Design the arm that holds the left front caster of a power wheelchair out from its frame leg.

Datum: the caster's swivel axis at the arm's underside, 230 mm above the floor; x forward, y inboard, z up.

- Leg: a flat face at y = 63, from x = 67 to 107 and z = -52 to 60. It has countersunk holes for M6 screws at (x, z) = (75, 33), (95, 33) and (85, 13).
- Swivel: two ball bearings, 15 x 32 x 9 mm, with a 32 mm sleeve between them, the lower one flush with the underside. The fork turns 6 mm below.
- A curved reflector, 105 x 24 mm, of 81 mm inner radius, is to be seen from front and side.
- Room: 47 mm outboard of the axis.
- Load: at a kerb, 709 N rearward at the wheel's axle, 95 mm above the floor.
- Rain, road dirt; 200 a year.

The kerb load acts about 157 mm below the arm's middle, so it twists the arm with 111 N m. That calls for a solid, deep section. I mill it from 6061-T6, 44 mm high.

In plan the arm runs forward from the swivel and curves inboard to the leg. The outer curve has the reflector's 81 mm radius. At its thinnest the arm is about 13 mm wide: some 95 N m of twist there makes about 50 MPa of shear, well below what 6061-T6 bears.

The boss is 38 mm across and 57 mm high, taller than the arm, to hold both bearings with room above for a screw head and a cap. Their seats are reamed to 31.99 mm for a light press fit. Between them a 25 mm bore leaves shoulders, so the outer rings stand 32 mm apart like the sleeve.

The foot is a flat pad 41 mm long with three M6 threads, 15 mm deep.

The model, in build123d:

```python
"""Caster arm left. In the result y runs outboard, opposite to the brief's, so the pad meets the leg at y = -63."""

import math
from functools import cache
from build123d import *

def facing(way, *points):
    """Places of holes and screws: each has +Z pointing out of the work, along way."""
    return [Location(Plane(p, z_dir=way)) for p in points]


UP = (0, 0, 1)
DOWN = (0, 0, -1)
PLUS_Y = (0, 1, 0)
LEAD_IN = 0.5
PITCH = {3: 0.5, 4: 0.7, 5: 0.8, 6: 1, 8: 1.25, 12: 1.75}
Y_BEAM = 240
LEG_FRONT = 810
LEG_HEEL = 770
STEM, CASTER_ARM_Z, CASTER_ARM_H, CASTER_BOSS_H, CASTER_BOSS_R, CASTER_ARM_R = (703, 303), 230, 44, 57, 19, 81
CASTER_SCREWS = [(778, 263), (798, 263), (788, 243)]
STEM_GAP, STEM_BEARING_D, STEM_BEARING_L, STEM_BORE = 32, 31.99, 9, 25  # M7 seats of two 6002 bearings


def outline(*corners):
    """A face from corners (x, y) or (x, y, radius)."""
    points, rounds = [Vector(c[0], c[1]) for c in corners], []
    for k, p in enumerate(points):
        back, on = (points[k - 1] - p).normalized(), (points[(k + 1) % len(points)] - p).normalized()
        r, half = (corners[k][2] if len(corners[k]) > 2 else 0), math.radians(back.get_angle(on)) / 2
        rounds.append((p + back * r / math.tan(half), p + (back + on).normalized() * (r / math.sin(half) - r), p + on * r / math.tan(half), r))
    edges = []
    for (start, middle, end, r), following in zip(rounds, rounds[1:] + rounds[:1]):
        if r:
            edges.append(Edge.make_three_point_arc(start, middle, end))
        if (following[0] - end).length > 1e-6:
            edges.append(Edge.make_line(end, following[0]))
    face = Face(Wire(edges))
    return face if face.normal_at().Z > 0 else -face


def profile(*corners):
    """The half section (radius, z) of a round piece, for revolving about Z."""
    return Plane.XZ * outline(*corners)


def drill(places, d, depth, sink=0):
    """Holes of diameter d, countersunk to sink."""
    mouth = [(sink / 2, 0), (d / 2, (d - sink) / 2)] if sink else [(d / 2, 0)]
    with Locations(*places):
        add(Solid.revolve(profile((0, 0), *mouth, (d / 2, -depth), (0, -depth)), 360, Axis.Z), mode=Mode.SUBTRACT)


def ream(places, d, depth):
    drill(places, d, depth, d + 2 * LEAD_IN)


def tap_blind(places, m, depth):
    drill(places, m, depth)
    drill(places, m - PITCH[m], depth + 3 * PITCH[m])


def on_face(z, points, way=UP):
    return facing(way, *[(x, y, z) for x, y in points])


LOW = (Align.CENTER, Align.CENTER, Align.MIN)
ARM_PAD_Y = STEM[1] - Y_BEAM
ARM_FRONT_X = LEG_FRONT - 1 - STEM[0]
UPPER_BEARING_Z = STEM_BEARING_L + STEM_GAP


@cache
def make_caster_arm_right():
    heel = LEG_HEEL - 2 - STEM[0]
    with BuildPart() as arm:
        with BuildSketch() as plan:
            add(outline((0, -CASTER_BOSS_R), (ARM_FRONT_X, -CASTER_BOSS_R, CASTER_ARM_R), (ARM_FRONT_X, ARM_PAD_Y), (heel, ARM_PAD_Y), (heel, ARM_PAD_Y - 21, 3),
                        (ARM_FRONT_X - 14, ARM_PAD_Y - 21, 7.5), (heel, -3, 60), (0, -3)))
            Circle(CASTER_BOSS_R)
            fillet(plan.vertices().sort_by_distance((CASTER_BOSS_R, -3, 0))[0], 8)
        extrude(amount=CASTER_ARM_H)
        Cylinder(CASTER_BOSS_R, CASTER_BOSS_H, align=LOW)
        drill(on_face(CASTER_BOSS_H, [(0, 0)]), STEM_BORE, CASTER_BOSS_H)
        ream(on_face(0, [(0, 0)], DOWN), STEM_BEARING_D, STEM_BEARING_L)
        ream(on_face(CASTER_BOSS_H, [(0, 0)]), STEM_BEARING_D, CASTER_BOSS_H - UPPER_BEARING_Z)
        tap_blind(facing(PLUS_Y, *[(x - STEM[0], ARM_PAD_Y, z - CASTER_ARM_Z) for x, z in CASTER_SCREWS]), 6, 15)
    return arm.part


result = mirror(make_caster_arm_right(), Plane.XZ)
```
